Between a drone's battery and its main board we need a carrier that guides the one and holds the other. Ground is z = 0, x points forward.

The airframe gives four posts with 1.6 pilots, tops at z = 98, at (-58, ±22) and (39, ±12). The battery slides in from behind. It is 34 wide (up to 35.5), its top is at z = 115.4 and its front at x = 27. A foam pad above it is squeezed to 2 mm, and one ahead of it, centred at z = 108.5, to 4.5 mm. In a hard landing the pack pushes forward with 27 N.

The board, 70 x 51, is centred at x = 3 with its underside at z = 120.8. Its rubber mounts stand on z = 119.3 at (-27, ±21.3) and (33, ±21.3). It needs air below, and leads pass down beside it. A film aerial, 10 x 26, lies flat at x = 49.5. The battery's plug rests behind the board. 40,000 a year.

The pack's 27 N push shapes the front end. The stop is a wall, 1.3 mm thick at its root and 26.7 mm wide, loaded 8.9 mm below the deck. Alone it would see 27 x 8.9 / (26.7 x 1.3²/6) = 32 MPa, too near the yield of ABS. Two webs therefore tie it to the front legs, and moulded ABS is enough.

The deck is 1.2 mm thick with its underside at z = 117.4, which leaves 2 mm for the upper pad. Four hollow legs, 6.4 mm across, reach down to the posts. The screws sit deep in them, on 1.4 mm floors.

Skirts 7 mm deep stand 36.4 mm apart. They guide the widest pack and stiffen the deck. Short webs join them to the four board bosses, which have 1.6 mm pilots.

A 40 x 26 mm window lets air reach the board, and a notch in each long edge passes the leads. The deck narrows in front, where it carries the aerial.

The model, in build123d:

```python
"""Battery tray."""

import math
from build123d import *

WALL = 1.4
RIB = 1
DRAFT = 0.6
ROOT = 0.5
PILOT = 1.6
CLEAR = 2.3
BOSS = 4
WELL = 4.4
TOWER = 6.4
both = lambda *spots: [(x, s * y) for x, y in spots for s in (1, -1)]
BATTERY = (105, 34, 24)
BATTERY_X = -25.5
BATTERY_FRONT = BATTERY_X + BATTERY[0] / 2
LANE = 18.2  # half the width between the guides, for packs up to 108 x 35.5 x 25
DECK_Z, DECK_T, DECK_FROM, DECK_TO, DECK_HALF, SKIRT = 117.4, 1.2, -66, 56, 25.5, 7
DECK_TOP = DECK_Z + DECK_T
TRAY_LEGS, TRAY_FOOT_Z = both((-58, 22), (39, 12)), 98
STOP_X = BATTERY_FRONT + 4.5
MAIN, MAIN_X, MAIN_Z = (70, 51, 1), 3, 120.8
MAIN_HOLES = both((-30, 21.3), (30, 21.3))
GROMMET_LIP = 1.2
EYELET_T = 0.3
EYELET_Z = MAIN_Z - GROMMET_LIP


def post(d, z0, z1, draft=DRAFT):
    """A round post, d across at z0, that grows by the draft toward z1."""
    way = math.copysign(1, z1 - z0)
    return Solid.make_cone(d / 2, d / 2 + abs(z1 - z0) * math.tan(math.radians(draft)), abs(z1 - z0), Plane((0, 0, z0), x_dir=(1, 0, 0), z_dir=(0, 0, way)))


def rod(d, z0, z1):
    return Solid.make_cylinder(d / 2, abs(z1 - z0), Plane((0, 0, min(z0, z1))))


def rib(x0, x1, y0, y1, z0, z1, draft=DRAFT):
    """A block of that plan at z0, that grows by the draft toward z1."""
    grow = abs(z1 - z0) * math.tan(math.radians(draft))
    (x0, x1), (y0, y1) = sorted((x0, x1)), sorted((y0, y1))
    return Solid.make_loft([Wire.make_polygon([(x0 - g, y0 - g, z), (x1 + g, y0 - g, z), (x1 + g, y1 + g, z), (x0 - g, y1 + g, z)]) for g, z in ((0, z0), (grow, z1))], ruled=True)


def pair(shape):
    return [shape, shape.mirror(Plane.XZ)]


def turned(point, angle):
    c, s = math.cos(math.radians(angle)), math.sin(math.radians(angle))
    return point[0] * c - point[1] * s, point[0] * s + point[1] * c


def moved(spots, x, y=0, angle=0):
    return [(x + u, y + v) for u, v in (turned(p, angle) for p in spots)]


def board_screws():
    return moved(MAIN_HOLES, MAIN_X)


with BuildPart() as tray:
    with BuildSketch(Plane.XY.offset(DECK_Z)) as deck:
        edge = [(DECK_FROM, DECK_HALF), (MAIN_X + MAIN[0] / 2 - 1, DECK_HALF), (MAIN_X + MAIN[0] / 2 - 1, 16.5), (DECK_TO, 16.5)]
        Polygon(*edge, *[(x, -y) for x, y in reversed(edge)], align=None)
        fillet(deck.vertices(), 2)
        with Locations((MAIN_X, 0)):
            RectangleRounded(40, 26, 5, mode=Mode.SUBTRACT)  # cooling window
        with Locations(*both((MAIN_X, DECK_HALF))):
            RectangleRounded(50, 11, 2, mode=Mode.SUBTRACT)  # ways for the leads
    extrude(amount=DECK_T)
    add(pair(rib(DECK_FROM + 1, board_screws()[-1][0] + 1, LANE, LANE + RIB, DECK_Z - SKIRT, DECK_Z)))
    skirts = tray.edges(Select.LAST)
    add(rib(STOP_X, STOP_X + RIB, -TRAY_LEGS[2][1] - 1.2, TRAY_LEGS[2][1] + 1.2, DECK_Z - 2 * SKIRT, DECK_Z))  # the pack's stop
    fillet([e for e in tray.edges(Select.LAST) + skirts if abs(e.center().Z - DECK_Z) < 0.01], ROOT)
    for x, y in TRAY_LEGS[2:]:  # webs that tie the front legs to the stop, and the bosses to the skirts
        add(rib(STOP_X + 0.2, x - WELL / 2, y - WALL / 2, y + WALL / 2, DECK_Z - 2 * SKIRT + 0.5, DECK_Z + 0.3))
    for x, y in board_screws():
        add(rib(x - 1.7, x + 1.7, math.copysign(LANE + 0.3, y), y, DECK_Z - 3.5, DECK_Z + 0.3))
    with Locations(*TRAY_LEGS):
        add(post(TOWER, TRAY_FOOT_Z, DECK_Z))
        add([post(WELL, TRAY_FOOT_Z + WALL, DECK_TOP), rod(CLEAR, TRAY_FOOT_Z, DECK_TOP)], mode=Mode.SUBTRACT)
    with Locations(*board_screws()):
        add([post(BOSS + 0.4, DECK_Z - 4, DECK_Z), rod(BOSS + 0.6, DECK_TOP, EYELET_Z - EYELET_T)])
        add(rod(PILOT, DECK_Z - 4, MAIN_Z), mode=Mode.SUBTRACT)

result = tray.part
```
